A pool cleaner's propeller, 59 mm across, needs a duct, and the suction chamber round it needs a roof (4,000 a year). From the pump's axis at the core's top (x forward, z up), the blades turn between z 56 and 72, and an outlet grille, 2.9 mm thick, has its top at z 110.5, rising 7 degrees forward. The chamber's wall, whose top edge is 2.8 mm thick over the pump and, by its draft, 3.7 mm at the lower front, runs through (−45, ±52), (−1, ±52) and (41, ±122) to a round front at x 226; its edge is level at z 50 over the pump, then runs 35 mm under a deck that is 84 mm high at the axis and falls 11 degrees forward. Four 2.9 mm screws stand 44 mm from the axis, at ±75 and ±135 degrees from forward, on a floor at z 2.4; collars round two of them, 10.8 mm in bore and 4 mm high, locate the duct. A filter basket, x 46 to 215.5 and 203 wide with a round front, passes the roof with a 4 mm sponge cord round it, 10 mm under the deck. No opening to the blades may exceed 10 mm; on the basket's side, upright fins in the chamber (x 29 to 41, gaps of 8.2 mm at most) see to that.

Roof and duct have to agree with each other and with the basket, so I make them one ABS moulding.

The bore is 61 mm, which leaves 0.85 to 1 mm at the blade tips. It opens below in a rounded bell, so water turns in smoothly. Above the blades, three rings on five vanes leave gaps under 8 mm. They guard fingers from above, as the chamber's fins do from the basket's side, and also take swirl out of the jet. The top is cut at 7 degrees, close under the grille.

The 2.5 mm roof is level over the pump, then drops down a short ramp, where it is 1.9 mm thick, and follows the deck. Two lips under its edge form a groove with 0.2 mm of play on each side of the chamber's wall, so that joint needs no glue. The basket passes a raised throat that widens upward and has a chamfered mouth, which leads the sponge cord in without rolling it. Four hollow legs reach down to the floor and take the screws.

CAD program (build123d, mm):

```python
"""Pump duct. The duct, with a bell for its mouth and a top that follows the grille, on the plate that roofs the suction well.
x runs forward from the robot's rear axle and z up from the pool's floor: the pump's axis at the core's top lies at x 105, z 150."""

import math
from build123d import *

WALL = 2.5
DRAFT = 1.0
FINE_DRAFT = 0.6  # ribs, legs, bores and the throat
RIB = 1.6
CORNER_R = 1.2
ROOT_R, GROOVE_R = 0.8, 0.6  # at the roots of ribs and lips, and in narrow grooves
BIG, SMALL = 4.2, 2.9  # thread-forming screws ST4.2 and ST2.9
CLEAR = {BIG: 4.5, SMALL: 3.2}
DECK_Z, DECK_SLOPE = 254, 11
PUMP_X = 105
GRILLE_Z = 260.5
GRILLE_TILT = 7
PLATEAU_Z = 150
PROPELLER_D = 59
WELL_FOOT = [(146, 122, 6), (331, 122, 122)]  # middle of the suction well's wall, round the basket
WELL_HEAD = [(60, 52, 30), (104, 52, 20), *WELL_FOOT]  # over the core, it takes in the pump
WELL_ROOT = 3.8
WELL_DRAFT = 0.55
WELL_FLOOR = 2.4
WELL_PLAY = 0.2
ROOF_DROP, ROOF_RAMP, ROOF_LIP, ROOF_EDGE = 34.5, (139, 150), 6, 4.3  # the duct's plate roofs the well: level over the pump, then so far under the deck
THROAT_PLAY, THROAT_DEPTH = 0.45, 4.5  # the plate's throat round the basket ends so far under the deck
DUCT_Z, DUCT_LEG_Z, DUCT_WALL = (200, 260), (PLATEAU_Z + WELL_FLOOR, 202.5), 2
DUCT_LEGS = [(44 * math.cos(math.radians(a)), 44 * math.sin(math.radians(a))) for a in (75, 135, -135, -75)]
STATOR_Z, STATOR_RINGS, STATOR_VANES, STATOR_T = (230, 238), (4.5, 13.3, 22.1), 5, 1.2  # the finger guard in the duct: no gap is over 8 wide
BASKET_X = (151, 320.5)
BASKET_R = 101.5
DECK = Plane((0, 0, DECK_Z), x_dir=(math.cos(math.radians(DECK_SLOPE)), 0, -math.sin(math.radians(DECK_SLOPE))), z_dir=(math.sin(math.radians(DECK_SLOPE)), 0, math.cos(math.radians(DECK_SLOPE))))


def lean(height, draft=DRAFT):
    return abs(height) * math.tan(math.radians(draft))


def deck_z(x):
    return DECK_Z - x * math.tan(math.radians(DECK_SLOPE))


def outline(corners, inset=0.0, z=0.0, plane=Plane.XY):
    """A face through corners (x, y) or (x, y, radius), moved inward by inset, at height z over the plane."""
    points = [Vector(c[0], c[1]) for c in corners]
    sense = math.copysign(1, sum(a.cross(b).Z for a, b in zip(points, points[1:] + points[:1])))
    bends = []
    for k, corner in enumerate(corners):
        a, b = (points[k] - points[k - 1]).normalized(), (points[(k + 1) % len(points)] - points[k]).normalized()
        turn = sense * math.atan2(a.cross(b).Z, a.dot(b))
        inward, convex = Vector(-a.Y - b.Y, a.X + b.X).normalized() * sense, math.copysign(1, turn)
        tip = points[k] + inward * (inset / math.cos(turn / 2)) + Vector(0, 0, z)
        radius = max(corner[2] - inset * convex, 0.3) if len(corner) > 2 and corner[2] else 0
        run = radius * math.tan(abs(turn) / 2)
        bends.append((tip - a * run, tip + inward * (convex * radius * (1 / math.cos(turn / 2) - 1)), tip + b * run))
    edges = []
    for bend, following in zip(bends, bends[1:] + bends[:1]):
        if (bend[0] - bend[2]).length > 1e-6:
            edges.append(Edge.make_three_point_arc(*bend))
        if (bend[2] - following[0]).length > 1e-6:
            edges.append(Edge.make_line(bend[2], following[0]))
    return Face(Wire(edges)).moved(plane.location)


def both(half):
    """The whole outline from its left half."""
    return [(c[0], -c[1], *c[2:]) for c in half] + half[::-1]


def rectangle(x0, x1, y0, y1, radius=0):
    return [(x0, y0, radius), (x1, y0, radius), (x1, y1, radius), (x0, y1, radius)]


def drafted(corners, z0, z1, draft=DRAFT, inset=0.0, plane=Plane.XY):
    """A prism from z0 to z1 that narrows by its draft on the way (it widens if the draft is negative)."""
    return Solid.make_loft([outline(corners, inset, z0, plane).outer_wire(), outline(corners, inset + lean(z1 - z0, draft), z1, plane).outer_wire()], ruled=True)


def sharp_edges(body):
    """The edges at which a body's faces meet at more than 40 degrees."""
    sides = {}
    for face in body.faces():
        for edge in face.edges():
            sides.setdefault(edge, []).append(face)
    return ShapeList(edge for edge, faces in sides.items() if faces[0].normal_at(edge @ 0.5).get_angle(faces[-1].normal_at(edge @ 0.5)) > 40)


def inside_corners(body):
    return sharp_edges(body).filter_by(Edge.is_interior)


def across(corners, y0=-300, y1=300):
    """A side view (x, z), extruded from y0 to y1."""
    return Solid.extrude(outline(corners, 0, -y0, Plane.XZ), (0, y1 - y0, 0))


def section(corners):
    """A half section (radius, z), to revolve about Z."""
    return outline(corners, plane=Plane.XZ)


def turned(corners):
    return Solid.revolve(section(corners), 360, Axis.Z)


def below_deck(depth=0.0):
    return Solid.make_box(900, 700, 400, DECK.offset(-depth - 400)).moved(Pos(DECK.x_dir * -200 + Vector(0, -350, 0)))


def band(plan, z0, z1, half, draft=DRAFT):
    """A wall along a plan, which is twice half thick at z0 and thins by its draft toward z1."""
    return drafted(plan, z0, z1, draft, -half) - drafted(plan, z0, z1, -draft, half)


def rib(start, end, z0, z1, thick=RIB):
    """A rib between two points of the plan, with its root at z0 and its tip at z1."""
    a, b = Vector(*start), Vector(*end)
    half = thick / 2 + lean(z1 - z0, FINE_DRAFT)
    return drafted(rectangle(0, (b - a).length, -half, half), z0, z1, FINE_DRAFT, plane=Plane(a, x_dir=b - a, z_dir=(0, 0, 1)))


def leg(z0, z1, inset=0.0):
    """A hollow leg from z0 up to its mouth at z1, that a small screw goes down; inset gives the room inside it."""
    r = SMALL + 2.4 - inset
    return turned([(0, z0 + inset), (r, z0 + inset), (r + lean(z1 - z0 - inset, FINE_DRAFT), z1), (0, z1)])


def under_edge(edge):
    return across([*edge, (edge[-1][0], -100), (edge[0][0], -100)])


def basket_plan(rear_x=BASKET_X[0]):
    return both([(rear_x, BASKET_R, 8), (BASKET_X[1], BASKET_R, BASKET_R)])


def grille_plane(depth=0.0):
    return Plane(Pos(PUMP_X, 0, GRILLE_Z - depth) * Rot(0, -GRILLE_TILT, 0))


DUCT_TOP = Plane((PUMP_X, 0, GRILLE_Z - 3.6), z_dir=grille_plane().z_dir)
DUCT_R = PROPELLER_D / 2 + 1
DUCT_WAIST_R = DUCT_R - lean(STATOR_Z[0] - DUCT_Z[0] - 8, FINE_DRAFT)


def under_roof(rise=0.0):
    """What lies under the duct's plate, raised so far."""
    edge = [(20, DUCT_Z[0]), (ROOF_RAMP[0], DUCT_Z[0]), *((x, deck_z(x) - ROOF_DROP) for x in (ROOF_RAMP[1], 370))]
    return under_edge([(x, z + rise) for x, z in edge])


def throat(inset=0.0):
    """The room in the throat that the basket passes, which widens upward."""
    return drafted(basket_plan(), PLATEAU_Z, 230, -FINE_DRAFT, inset - THROAT_PLAY)


(low, high), r, waist, (guard_low, guard_top) = DUCT_Z, DUCT_R, DUCT_WAIST_R, STATOR_Z
plan, under, top = both(WELL_HEAD), PLATEAU_Z - 5, low + WALL
legs = [(PUMP_X + x, y) for x, y in DUCT_LEGS]
with BuildPart() as duct:
    # the plate, and two lips that take the well's top edge between them
    add(drafted(plan, top, under, WELL_DRAFT, -ROOF_EDGE) & under_roof(WALL) - under_roof(-ROOF_LIP))
    room = drafted(plan, under, top, WELL_DRAFT, ROOF_EDGE - 0.6) & under_roof()
    groove = band(plan, under, top, WELL_ROOT / 2 + lean(PLATEAU_Z - under, WELL_DRAFT) + WELL_PLAY, WELL_DRAFT) & under_roof()
    add([part.fillet(radius, sharp_edges(part).filter_by_position(Axis.Z, under + 1, top)) for part, radius in ((room, ROOT_R), (groove, GROOVE_R))], mode=Mode.SUBTRACT)
    # the throat, with a lead-in for the basket and its seal, and the duct
    add(drafted(basket_plan(), PLATEAU_Z, 230, FINE_DRAFT, -3.7) & below_deck(THROAT_DEPTH) - under_roof())
    add(turned([(0, low + 1), (r + 3 + DUCT_WALL, low + 1), (r + DUCT_WALL + 0.3, low + 7, 10), (r + DUCT_WALL - 0.3, high), (0, high)]).moved(Pos(PUMP_X, 0)))
    fillet([edge for edge in inside_corners(duct.part) if not under_roof(WALL / 2).is_inside(edge @ 0.5)], CORNER_R)
    add(throat(), mode=Mode.SUBTRACT)
    mouth = duct.faces().filter_by(DECK).sort_by(Axis.Z)[-1]
    chamfer(mouth.inner_wires()[0].edges(), 0.9, 2, reference=mouth)
    with Locations((PUMP_X, 0)):
        add(turned([(0, low), (r + 3, low), (r, low + 6, 12), (waist, guard_low), (waist + lean(high - guard_low, FINE_DRAFT), high), (0, high)]), mode=Mode.SUBTRACT)
        # the finger guard: rings on vanes, which also take the swirl out of the jet
        half, more = STATOR_T / 2, lean(guard_top - guard_low, FINE_DRAFT)
        add([turned([(ring - half - more, guard_low), (ring + half + more, guard_low), (ring + half, guard_top), (ring - half, guard_top)]) for ring in STATOR_RINGS])
        add([rib((STATOR_RINGS[0], 0), (waist + 1, 0), *STATOR_Z, STATOR_T).rotate(Axis.Z, 360 * k / STATOR_VANES) for k in range(STATOR_VANES)])
    split(bisect_by=DUCT_TOP, keep=Keep.BOTTOM)
    with Locations(*legs):
        add(leg(*DUCT_LEG_Z))
        add(leg(*DUCT_LEG_Z, 2), mode=Mode.SUBTRACT)
        Hole(CLEAR[SMALL] / 2, 200)

result = duct.part
```
